- Closes the nose of a laser head, over its optics, and carries the beam windows and a rotary shutter.
- Datum: x back from the front face, y from centre, z from the deck below.
- Deck 70 x 47.5 mm. M3 screws from below: x 3, y -20, 5, 20; x 42, y ±28.5. The cover behind has its top at z 34. Its top edges and the deck's front corners have R6 rounds, set in 0.5 mm from the side and 1 mm from the top or front.
- Beams: y ±7, z 18, 7 mm clear, each with a bonded window 8 x 2 mm.
- Shutter seat, centred at z 18: disc 28.9 x 1.8 mm, hub 6.5 x 3.5 mm behind it, bonded.
- Shutter stem 4 mm; its clip bears 8 mm behind the front face.
- Detent: 3 mm ball on a spring 2.8 mm wide, at y 7.8, z 10.2; the spring ends at x 6.5.
- Optics fill y -23 to 18 from x 10.5 back. A switch at x 20.5, y -8 is pressed at z 31.5.
- Wiped with alcohol. 200 a year.

The front is closed and full of accurate seats, so this part is milled from solid 6061. It is then powder coated with the seats masked.

The clip sets the front wall at 8 mm and the switch sets the roof's underside at z 31.5, which leaves a 2.5 mm roof. The pocket is 50 mm wide with R6.5 corners for a stout cutter. Its 10 mm side walls have room for the rear M3 threads.

Everything on the front is bored from one side. The shutter's seat lies in a 29 mm recess, 1 mm deep, with a 6.8 mm hole for its hub. Each window drops down an 8.1 mm bore, 7 mm deep, onto a 1 mm ledge round the 7 mm port; there the seat covers it. The detent's hole is blind, 3.1 mm wide and 6.5 mm deep, so its floor carries the spring.

CAD program (OpenSCAD, mm):

```openscad
// Front cap. x runs forward here, so places behind the front face are negative.

$fn = 96;
eps = 0.01;

PITCH = 0.5;  // M3
STEM_CLEAR = 4.5;  // round the shutter's 4 mm stem
TAP_DEPTH = 7;
EDGE = 0.5;
HEAD_W = 70;
HEAD_H = 44;
HEAD_Z = 27;
ROUND = 6;
SIDE_LEDGE = 0.5;
TOP_LEDGE = 1;
CREASE = ROUND + TOP_LEDGE;
SIDE = HEAD_W / 2;
FLAT = SIDE - SIDE_LEDGE - ROUND;
CAP_L = 47.5;
DECK_T = 10;
DECK_Z = HEAD_Z + DECK_T;
BEAM_Y = 7;  // the beam leaves at +y and returns at -y
BEAM_Z = 55;
ROOF = 2.5;
FOOT_Y = 25;
CAP_H = HEAD_H - DECK_T;
CAP_WALL = 8;
CAP_R = 6.5;  // inside
SEAT_D = 29;
SEAT_SINK = 1;
HUB_ROOM = [6.8, 4.8];  // diameter, depth
PORT_D = 7;
PANE_D = 8;
PANE_SINK = 7;
DETENT_R = 11;
DETENT_D = 3.1;
DETENT_DEPTH = 6.5;
DETENT_OFF = DETENT_R * sin(45);
BOND = 0.1;
AXIS_H = BEAM_Z - DECK_Z;
CAP_SCREWS = [[-3, -20], [-3, 5], [-3, 20], [-42, -28.5], [-42, 28.5]];

// Rotations that point a standing cylinder up or to the rear
UP = [0, 0, 0];
REAR = [0, -90, 0];

// Corners on the near side, and back along the far side.
function both_sides(half) = concat(
    half,
    [for (i = [len(half) - 1 : -1 : 0]) [half[i][0], -half[i][1]]]
);

NOSE = concat(
    [[-CREASE, -SIDE]],
    [for (i = [0 : 24]) let (a = -90 + i * 3.75)
        [-CREASE + ROUND * cos(a), -FLAT + ROUND * sin(a)]],
    [[0, -FLAT]]
);

// the same rounds along the top, in y and z
SHOULDER = [for (p = both_sides(NOSE)) [-p[1], p[0] + CAP_H]];

// Flat-bottomed holes that start at the places and go that way.
module holes(places, way, d, depth) {
    for (p = places)
        translate(p) rotate(way) translate([0, 0, -eps])
            cylinder(d = d, h = depth + eps);
}

// Blind threads, drilled three pitches deeper.
module tapped(places, way, d, depth = TAP_DEPTH) {
    holes(places, way, d, depth);
    holes(places, way, d - PITCH, depth + 3 * PITCH);
}

module body() {
    intersection() {
        linear_extrude(CAP_H)
            polygon(both_sides(concat([[-CAP_L, -SIDE]], NOSE)));

        translate([-CAP_L - 1, 0, 0]) rotate([90, 0, 90])
            linear_extrude(CAP_L + 2)
                polygon(concat([[SIDE, -1]], SHOULDER, [[-SIDE, -1]]));

        // chamfers at the front and rear of the top
        rotate([90, 0, 0])
            linear_extrude(HEAD_W + 2, center = true)
                polygon([
                    [-CAP_L - 1, -1],
                    [1, -1],
                    [1, CAP_H - EDGE - 1],
                    [-EDGE - 1, CAP_H + 1],
                    [-CAP_L + EDGE + 1, CAP_H + 1],
                    [-CAP_L - 1, CAP_H - EDGE - 1]
                ]);
    }
}

module cap_room() {
    translate([0, 0, -eps])
        linear_extrude(CAP_H - ROOF + eps)
            offset(r = CAP_R) offset(delta = -CAP_R)
                translate([-CAP_L - 10, -FOOT_Y])
                    square([CAP_L + 10 - CAP_WALL, 2 * FOOT_Y]);
}

ports = [for (y = [-BEAM_Y, BEAM_Y]) [0, y, AXIS_H]];

difference() {
    body();
    cap_room();
    holes([[0, 0, AXIS_H]], REAR, SEAT_D, SEAT_SINK);
    holes([[0, 0, AXIS_H]], REAR, HUB_ROOM[0], HUB_ROOM[1]);
    holes([[0, 0, AXIS_H]], REAR, STEM_CLEAR, CAP_WALL + eps);
    holes(ports, REAR, PORT_D, CAP_WALL + eps);
    holes(ports, REAR, PANE_D + BOND, PANE_SINK);
    holes([[0, DETENT_OFF, AXIS_H - DETENT_OFF]], REAR, DETENT_D, DETENT_DEPTH);
    tapped([for (p = CAP_SCREWS) [p[0], p[1], 0]], UP, 3);
}
```
